On a drone, small T-shaped aerials stand at the ends of carbon booms, and this part reinforces the joint. The boom is 8 mm outside and 6 mm inside, with a square-cut end. The aerial's plastic stalk, 5.9 mm thick, enters the boom by 6 mm and carries on outward for 61 mm. Loads are only wind, vibration and the odd knock on the aerial, which tries to split the boom's end. Four are fitted to each craft, outdoors, which makes 800 a year.

A knock on the aerial levers its stalk against the thin carbon edge and opens the tube. A metal ring round that edge holds it closed, and also supports the stalk beyond it.

The bore has two steps. The first is 8.1 mm across and 6 mm deep; it is bonded over the boom, with 0.05 mm all round for adhesive. The second is 6 mm and guides the stalk for another 5 mm. The step between them stops on the boom's end, so every ferrule sits at the same depth without measuring.

The outside is 12 mm, which leaves nearly 2 mm of wall round the boom, and the outer end has a 2 mm chamfer. All surfaces are round about one axis, so it is turned and drilled from 6061-T6 bar, tumbled and painted dark red.

The model, in CadQuery:

```python
"""Antenna ferrule."""

import cadquery as cq

BOOM_D = 8
FERRULE_D, FERRULE_LENGTH = 12, 11
FERRULE_OUT = [(FERRULE_D / 2, 0), (FERRULE_D / 2, FERRULE_LENGTH - 2), (FERRULE_D / 2 - 2, FERRULE_LENGTH)]
FERRULE_IN = [(BOOM_D / 2 + 0.05, 0), (BOOM_D / 2 + 0.05, 6), (3, 6), (3, FERRULE_LENGTH)]


def half_section(outside, inside):
    return cq.Workplane("XZ").polyline(outside + inside[::-1]).close()


ferrule = half_section(FERRULE_OUT, FERRULE_IN).revolve(360, (0, 0, 0), (0, 1, 0))

result = ferrule
```
